Four uprights join the base and top plate of a test tube rack, and I need you to design the upright. Take the floor of the base's bore as zero. The top plate's bore faces it, with its floor at 70 mm.

Both bores are round, in HDPE, and narrow by 0.5° a side toward their floors. The lower is 13 mm deep and 5.59 mm across just inside its 0.5 mm lead-in; the upper is 9 mm deep and 5.52 mm. Each has a groove at its floor, 5.68 mm across and 1.9 mm long, behind a 5.41 mm lip. The groove's flank is 45° below and 25° above.

Users push the joints together by hand, under 40 N each, and can pull them apart again. A sideways knock puts 2.5 N on each upright. The rack goes from -30 to 70 °C. We make 50,000 racks a year. That makes 200,000 uprights a year, from tools without side cores.

The grooves call for something that shrinks past a 5.41 mm lip and springs out behind it. I split each end with a slot 1.1 mm wide and 7 mm long. The two prongs carry beads 5.80 mm across, so each gives 0.2 mm at the lip and stays bent by 0.06 mm in the groove. A 25° lead on the tip closes them.

The rest is a solid 5.5 mm rod, 70 mm long, whose ends taper with the bores and leave 0.05 mm a side. Under 2.5 N it bends about 0.4 mm over the 48 mm between the bores.

PP is stiff and springy, though its prongs need a knock test at -30 °C. The rod is injection moulded lying in the parting plane, where blades from both halves form the slots. The gate stub sits at mid-length, outside both bores. Both ends are alike, so it can't be fitted upside down.

CAD program (OpenSCAD, mm):

```openscad
// Post.

$fn = 96;
eps = 0.01;

HEIGHT = 80;
WALL = 2;  // decks
BOSS_DRAFT = 0.5;
POST_D = 5.5;
SLOT_W = 1.1;
SLOT_L = 7;
BEAD_H = 0.25;
BEAD_LAND = 0.3;
BEAD_Z = 1.5;
BEAD_LEAD = 25;  // degrees
BASE_CATCH = 45;
STUB_D = 2.5;  // what trimming leaves of the gate
STUB_H = 0.15;
BOSS_Z = 21;
BOSS_BORE_L = 13;
TOP_H = 11;
SOCKET_BORE_L = TOP_H - WALL;
POST_Z = BOSS_Z - BOSS_BORE_L;
TOP_Z = HEIGHT - TOP_H;
POST_L = TOP_Z + SOCKET_BORE_L - POST_Z;

// A post's radius at z from its tip: its ends taper with the draft of the bores
function end_r(z) = POST_D / 2 - (BOSS_BORE_L - z) * tan(BOSS_DRAFT);

TIP_R = end_r(BEAD_Z) - BEAD_Z * tan(BEAD_LEAD);

r = end_r(BEAD_Z);
back = BEAD_Z + BEAD_LAND;

module bead() {
    rotate_extrude()
        polygon([[0, 0], [TIP_R, 0], [r, BEAD_Z], [r, back], [0, back + r / tan(BASE_CATCH)]]);
}

// Round-ended slot between the prongs, widening with the draft to both sides
module slot() {
    for (a = [-90, 90])
        rotate([a, 0, 0])
            hull()
                for (side = [-1, 1])
                    translate([0, side * (SLOT_L - SLOT_W / 2), -eps])
                        cylinder(h = POST_D + eps, r1 = SLOT_W / 2,
                                 r2 = SLOT_W / 2 + POST_D * tan(BOSS_DRAFT));
}

module half_post() {
    difference() {
        union() {
            // Half of the rod
            rotate_extrude()
                polygon([[0, BEAD_Z], [r, BEAD_Z], [POST_D / 2, BOSS_BORE_L],
                         [POST_D / 2, POST_L / 2], [0, POST_L / 2]]);

            // A bead on each prong, set off the axis so that it fades out toward the slot
            for (x = [-BEAD_H, BEAD_H])
                translate([x, 0, 0])
                    bead();
        }
        slot();
    }
}

module post() {
    // Solid, with both ends alike so that it fits either way up
    half_post();
    translate([0, 0, POST_L])
        mirror([0, 0, 1])
            half_post();

    // Gate stub at mid-length, where it touches nothing
    translate([0, 0, POST_L / 2])
        rotate([0, 90, 0])
            cylinder(h = POST_D / 2 + STUB_H, d = STUB_D);
}

post();
```
